The left foot of a 1.65 kg biped that often stands on one leg. The ankle servo is fixed to this part. Datum: the floor under that servo's shaft, midway between its end faces; x outward, y back, z up, mm.

- Servo: shaft along y at z 14; case from x -10 to 30 and z 4 to 24, end faces at y ±20.25. Pilot holes for 2 mm screws in both end faces at (x 20.5, z 7) and (x 27.5, z 14).
- Round the shaft, on each end face: a boss, 13 wide and 1 proud in front, 9.6 wide and 1.05 proud behind, then a 20 mm horn, 1.25 off the face.
- The ankle's pitch axis runs along x, at y -12.
- The robot's middle plane is at x -32.5, with the right foot beyond it.
- Landing load: 32 N anywhere under the foot, toe included.

Yearly need: 2,000.

A large, thin foot has to carry a servo whose case hangs only 4 mm above the floor. I cut a window under it and fold the window's ends up as two tabs, which grip the case with two screws each. No separate bracket is needed. Beside the shaft the tabs drop to pass below the boss and the horns. The horns reach down to z 4 and would turn only 0.15 mm outside a tab 6.5 mm high, while bends usually vary by 0.2 mm. So a round cut, 21 mm wide, keeps both tabs 0.5 mm clear of the horns' rims. It leaves them 3.5 mm high under the shaft.

The sole measures 137 x 81.5 mm. It reaches 65 mm ahead of the ankle axis and 72 behind it, and ends 5.5 mm short of the robot's middle plane, so the feet can stand side by side.

It is 1 mm 5052-H32 aluminium, laser-cut and bent. With the landing load at the toe, 53 mm beyond the window, a flat sheet would sag 32 x 53³ / (3 x 70,000 x 6.8) = 3.3 mm. Lips along both sides stiffen it, 11 mm high before and behind the ankle and 6 mm beside it. They are bent first, then the tabs.

CAD program (build123d, mm):

```python
"""Left sole."""

import functools
import math
from build123d import *

SHEET = 1
BEND_R = 1
KNUCKLE = SHEET + BEND_R  # what a square bend takes from each outside size
CORNER_R = 1
SCREW_HOLE = 2.2  # clears M2 and the 2 mm self-tapping screws
SERVO_H = 40.5
SERVO_FACE = SERVO_H / 2
HORN_R = 7  # four screws on the standard 14 mm horn circle
HORN_D, HORN_CLEAR = 20, 0.5  # the tabs are cut clear of the horns' rims, as a bend's error could close the gap beside them
MOUNT_NEAR, MOUNT_FAR = 20.5, 27.5  # rows of pilot holes in both faces of the case
TRIANGLE = [(MOUNT_NEAR, -HORN_R), (MOUNT_NEAR, HORN_R), (MOUNT_FAR, 0)]
FORK_PLAY = 0.1  # between the case and each tab; the screws draw it in
CASE_FORK = SERVO_FACE + FORK_PLAY
ANKLE_Z = 14
SOLE_IN, SOLE_OUT, SOLE_TOE, SOLE_HEEL = 27, 54.5, 77, 60
SOLE_CLIP = (20, 10)
SOLE_LIP = [(0, 3), (9, 11), (37, 11), (41, 6), (75, 6), (79, 11), (108, 11), (117, 3)]  # from the lip's front end, 10 behind the toe: along, high
WINDOW_IN, WINDOW_OUT = 14.5, 35
TAB_IN, TAB_OUT, TAB_LOW, TAB_HIGH = 10, 31, 6.5, 18
SOLE_HOLES = [(x, y) for x in (-17.5, 44.5) for y in (-67, 50)]


def edge_of(face, at, toward):
    """Where a bend leaves a flat: a plane on the flat with its origin at `at` and y pointing off the edge."""
    x, y = toward
    return Plane(face.from_local_coords((*at, 0)), face.x_dir * y - face.y_dir * x, face.z_dir)


def fold(edge, angle, *spans):
    """Adds a bend along each span of the edge, upward if the angle is positive, and gives the plane of the flange beyond."""
    centre = edge.from_local_coords((0, 0, KNUCKLE if angle > 0 else -BEND_R))
    axis = Axis(centre, edge.x_dir * math.copysign(1, angle))
    for start, end in spans:
        section = Face(Wire.make_polygon([edge.from_local_coords(p) for p in ((start, 0, 0), (end, 0, 0), (end, 0, SHEET), (start, 0, SHEET))]))
        revolve(section, axis, abs(angle))
    turn = Axis((0, 0, 0), axis.direction)
    return Plane(centre + (edge.origin - centre).rotate(turn, abs(angle)), edge.x_dir, edge.z_dir.rotate(turn, abs(angle)))


def outline(*corners, mode=Mode.ADD):
    """Adds a polygon to the sketch; a third number rounds that corner."""
    face = Face(Wire.make_polygon([c[:2] for c in corners]))
    for x, y, radius in (c for c in corners if len(c) > 2):
        face = face.fillet_2d(radius, [face.vertices().sort_by_distance((x, y, 0))[0]])
    add(face if face.normal_at().Z > 0 else -face, mode=mode)


def holes(places, d=SCREW_HOLE):
    with Locations(*places):
        Circle(d / 2, mode=Mode.SUBTRACT)


@functools.cache
def make_left_sole():
    """On the floor, under the ankle roll servo's shaft, midway between its end faces; the servo's two tabs are folded up out of the window."""
    inner, outer = KNUCKLE - SOLE_IN, SOLE_OUT - KNUCKLE
    toe, heel, root = SOLE_CLIP[1] - SOLE_TOE, SOLE_HEEL - SOLE_CLIP[1], CASE_FORK + KNUCKLE
    with BuildPart() as sole:
        with BuildSketch():
            outline((inner, toe), (SOLE_CLIP[0] - SOLE_IN, -SOLE_TOE, 5), (SOLE_OUT - SOLE_CLIP[0], -SOLE_TOE, 5), (outer, toe),
                    (outer, heel), (SOLE_OUT - SOLE_CLIP[0], SOLE_HEEL, 5), (SOLE_CLIP[0] - SOLE_IN, SOLE_HEEL, 5), (inner, heel))
            outline((-TAB_IN, -root), (TAB_OUT, -root), (TAB_OUT, root), (-TAB_IN, root), mode=Mode.SUBTRACT)
            for start, end in ((-WINDOW_IN, -TAB_IN), (TAB_OUT, WINDOW_OUT)):
                with Locations(((start + end) / 2, 0)):
                    RectangleRounded(end - start, 2 * (root + 1.5), CORNER_R, mode=Mode.SUBTRACT)
            holes(SOLE_HOLES)
        extrude(amount=SHEET)
        for s, x in ((1, outer), (-1, inner)):
            with BuildSketch(fold(edge_of(Plane.XY, (x, 0), (s, 0)), 90, (-s * toe, -s * heel))):
                outline((-s * toe, 0), *[(-s * (toe + along), high - KNUCKLE, CORNER_R) for along, high in SOLE_LIP], (-s * heel, 0))
            extrude(amount=SHEET)
            tab = [(-TAB_IN, KNUCKLE), (-TAB_IN, TAB_LOW, CORNER_R), (6, TAB_LOW, 2), (11, TAB_HIGH, 2), (TAB_OUT, TAB_HIGH, 2), (TAB_OUT, KNUCKLE)]
            with BuildSketch(fold(edge_of(Plane.XY, (0, -s * root), (0, s)), 90, (-s * TAB_IN, s * TAB_OUT))):
                outline(*[(s * across, high - KNUCKLE, *rest) for across, high, *rest in tab])
                holes([(s * a, ANKLE_Z - KNUCKLE + b) for a, b in TRIANGLE[::2]])
                holes([(0, ANKLE_Z - KNUCKLE)], HORN_D + 2 * HORN_CLEAR)
            extrude(amount=SHEET)
    return sole.part


result = make_left_sole()
```
